Please lay out the carrier for the power electronics of a mobile robot. It is assembled on the bench and then screwed upright against the inside of a side frame.

Datum is the middle of the frame's opening, x forward and y up. The frame has M4 nuts at x = ±92, y = ±87, around an opening of 168 x 158 mm. Above there is room up to 103 mm, below down to 107, forward to 103 and to the rear to 104.

It carries three units with M4 threads in their backs:
- servo drive, 150 x 97 mm, 430 g, threads 130 x 56 mm apart; its leads are cut for a centre at x = 0, y = −45, and it sheds part of its heat through its back;
- fuse holder, 70 x 30 mm, 70 g, two threads 40 mm apart;
- relay, 60 x 36 mm, 85 g, two threads 40 mm apart.

Fuse and relay have leads to parts at the robot's rear. Mass matters. 200 a year.

Three units of 585 g together load the plate lightly, so heat and mass decide. A 3 mm sheet of 5052 spreads the drive's heat and weighs about 0.3 kg, against 0.9 kg in steel. It is laser-cut flat and tumbled, and left without paint so that the drive's back lies on bare metal.

The blank is 200 x 190 mm with 5 mm corners. It covers the frame's opening and stays inside the room on all sides. Every hole is 4.5 mm, a clearance for M4.

The drive sits low, as its leads ask. Above it and toward the rear, near the parts they lead to, are the relay at (−50, 30) and the fuse holder at (−38, 66). Between drive and relay 8.5 mm stay free, and between relay and fuse holder 3 mm.

The units are screwed on from behind. All their screws fall within the frame's opening, so the heads don't keep the plate off the frame.

The model, in build123d:

```python
"""Power plate."""

from build123d import *

plate = 3
sides = (1, -1)
clear = {3: 3.4, 4: 4.5, 5: 5.5, 6: 6.6}
panel = (200, 190)
panel_screws = [(s * 92, e * 87) for s in sides for e in sides]
unit_up = -45
unit_screws = [(s * 65, e * 28) for s in sides for e in sides]
fuse_spot = (-38, 66)
dock_relay_spot = (-50, 30)
small_screw = 20
small_screws = [(s * small_screw, 0) for s in sides]


def holes(spots, d):
    """Circles to be cut from the sketch or the piece in hand."""
    with BuildSketch() as circles:
        with Locations(*spots):
            Circle(d / 2)
    return circles.sketch


def moved(spots, dx=0, dy=0):
    return [(x + dx, y + dy) for x, y in spots]


def electronics_plate(*patterns):
    with BuildPart() as sheet:
        with BuildSketch():
            RectangleRounded(*panel, 5)
            for spots, d in ((panel_screws, clear[4]), (moved(unit_screws, 0, unit_up), clear[4]), *patterns):
                add(holes(spots, d), mode=Mode.SUBTRACT)
        extrude(amount=-plate)
    return sheet.part


result = electronics_plate((moved(small_screws, *fuse_spot) + moved(small_screws, *dock_relay_spot), clear[4]))
```
